- Drives a toy drone's rotor gear from a small brushed motor, 6.67 to 1.
- Motor: 1.0 mm plain shaft, ending 4.0 mm from the motor's front face. A 2.5 mm nose stands 0.5 mm proud of that face.
- Mating gear: acetal, 60 teeth, module 0.3, 20°, profile shift −0.3, thinned for backlash. It lies 1.3 to 3.1 mm from the motor's face, at a centre distance of 10.39 mm.
- Duty: 35,000 rpm and up to 1.3 mN·m, run dry. Some grass and dust.
- Must go on by a straight push, always to the same depth.
- 400,000 a year.

60/6.67 gives 9 teeth. So few teeth have weak roots, so the profile is shifted by +0.3, which also matches the gear's −0.3. The addendum is cut to 0.95 modules, so that the tips keep a land of 0.13 mm.

PA6 runs well against acetal, and moulding forms teeth and bore in one shot.

The torque asks for 1.3/0.5 = 2.6 N of grip at the shaft's surface. A plain tight bore would strain the 0.5 mm of wall under the teeth whenever sizes scatter. The bore is therefore 0.99 mm with three small crush ribs, which yield first.

The far end is closed by a floor of 0.8 mm. The shaft meets it, which sets the depth without a gauge. At 4 mm long, the pinion then stands 0.3 mm clear of the motor's nose and overlaps the gear on both sides. A small cone at the mouth guides it onto the shaft.

The model, in CadQuery:

```python
"""Pinion. Its closed end lies at z = 0, and the motor's front face at z = 4.8."""

import math
import cadquery as cq

MODULE = 0.3
PINION_TEETH = 9
SHIFT = 0.3
PRESSURE_ANGLE = 20
PINION_ADDENDUM = 0.95
DEDENDUM = 1.4
MOTOR_SHAFT = 1
PINION_GRIP = 0.01
PINION_RIBS = (3, 0.25, 0.05)
PINION_H, PINION_FLOOR = 4, 0.8  # it is pressed on until the motor's shaft meets its floor


def ribbed_bore(d, ribs, z0, z1):
    """A seat whose crush ribs take up the moulding's scatter without straining the hub."""
    count, radius, proud = ribs
    plane = cq.Workplane("XY", origin=(0, 0, z0))
    crush_ribs = plane.polarArray(d / 2 - proud + radius, 0, 360, count).circle(radius).extrude(z1 - z0)
    return plane.circle(d / 2).extrude(z1 - z0).cut(crush_ribs)


def lead_in(d, mouth_z, depth):
    """A cone of 45 degrees, d across at the mouth of a bore; depth is signed."""
    end_z = mouth_z + depth
    return (
        cq.Workplane("XZ")
        .polyline([(0, mouth_z), (d / 2, mouth_z), (d / 2 - abs(depth), end_z), (0, end_z)])
        .close()
        .revolve(360, (0, 0, 0), (0, 1, 0))
    )


def toothed(teeth, shift, addendum):
    """An involute spur wheel's outline, with a tooth on +x."""
    pitch, pressure = MODULE * teeth / 2, math.radians(PRESSURE_ANGLE)
    base = pitch * math.cos(pressure)
    tip = pitch + MODULE * (addendum + shift)
    root = pitch - MODULE * (DEDENDUM - shift)
    middle = (base + tip) / 2

    def involute(r):
        a = math.acos(min(base / r, 1))
        return math.tan(a) - a

    def half(r):
        thickness = MODULE * (math.pi / 2 + 2 * shift * math.tan(pressure))
        return thickness / (2 * pitch) + involute(pitch) - involute(r)

    def at(r, a):
        return r * math.cos(a), r * math.sin(a)

    outline = cq.Workplane("XY").moveTo(*at(base, -half(base)))
    for k in range(teeth):
        mid, following = 2 * math.pi * k / teeth, 2 * math.pi * (k + 1) / teeth
        outline = (
            outline
            .threePointArc(at(middle, mid - half(middle)), at(tip, mid - half(tip)))
            .lineTo(*at(tip, mid + half(tip)))
            .threePointArc(at(middle, mid + half(middle)), at(base, mid + half(base)))
            # under the base circle a flank is radial
            .lineTo(*at(root, mid + half(base)))
            .lineTo(*at(root, following - half(base)))
        )
        if k < teeth - 1:
            outline = outline.lineTo(*at(base, following - half(base)))
    return outline.close()


result = (
    toothed(PINION_TEETH, SHIFT, PINION_ADDENDUM)
    .extrude(PINION_H)
    .cut(ribbed_bore(MOTOR_SHAFT - PINION_GRIP, PINION_RIBS, PINION_FLOOR, PINION_H))
    .cut(lead_in(MOTOR_SHAFT + 0.3, PINION_H, -0.25))
)
```
